Hinge pin for the jaw of hand crimping pliers. Each tool uses two, one at the jaw's pivot and one where the handle drives it, so 20,000 are needed a year.

Requirements:
- Pass through an 8 mm thick jaw and a plate of 2.66 mm on each side. The plates' inner faces are 8.3 mm apart. All holes are 8 mm.
- Carry 26 kN from the jaw to the two plates, the worst case with something hard caught in the nests.
- Let the jaw swing 12° and the handle about 45° on oiled surfaces.
- Be retained at both ends by bought snap rings for 8 mm shafts, 0.8 mm thick, in grooves 7.6 mm in diameter and 0.9 mm wide.
- Fit by hand and come out again for repair.

Bending governs. Each plate takes 13 kN about 3.5 mm from the centre of its half of the jaw's load, so a 7.9 mm pin sees 13,000 × 3.5/48.4 = 940 MPa. Shear is only 26,000/98 = 265 MPa. Soft steel would bend, so the pin is C45 hardened to 50 HRC.

The diameter leaves 0.1 mm of play in the holes, enough for hand fitting. The grooves start 6.91 mm from the middle, 0.1 mm outside each plate, so the rings retain the plates without clamping the joint.

The pin is 19 mm long, which leaves 1.7 mm of metal beyond each groove, and 0.3 mm chamfers lead it into the holes. Both ends are alike, so it can't go in the wrong way round. It is turned and grooved from bar, hardened, ground on the bearing surface and blackened.

The part in CadQuery (millimetres):

```python
"""Large pin."""

import cadquery as cq

PLATE_T = 2.66  # 12 gauge strip
JAW_T = 8
GAP = JAW_T + 0.3  # between the plates
FACE = GAP / 2 + PLATE_T  # outer face of a plate, from the middle plane
LARGE = 8
SMALL = 6
PLAY = 0.1
PIN_L = 19
CHAMFER = 0.3
RINGS = {LARGE: (7.6, 0.9, 0.8, 10.4, 3.6), SMALL: (5.7, 0.8, 0.7, 8.2, 3.2)}  # DIN 471 groove and its width; the ring's thickness, outside and gap
RING_Z = FACE + PLAY  # the far ends have rings too

hole = LARGE

groove, width = RINGS[hole][:2]
r = (hole - PLAY) / 2

ring_cut = (
    cq.Workplane("XY")
    .workplane(offset=RING_Z)
    .circle(hole)
    .circle(groove / 2)
    .extrude(width)
)

result = (
    cq.Workplane("XY")
    .cylinder(PIN_L, r)
    .faces("|Z")
    .edges()
    .chamfer(CHAMFER)
    .cut(ring_cut)
    .cut(ring_cut.mirror("XY"))
)
```
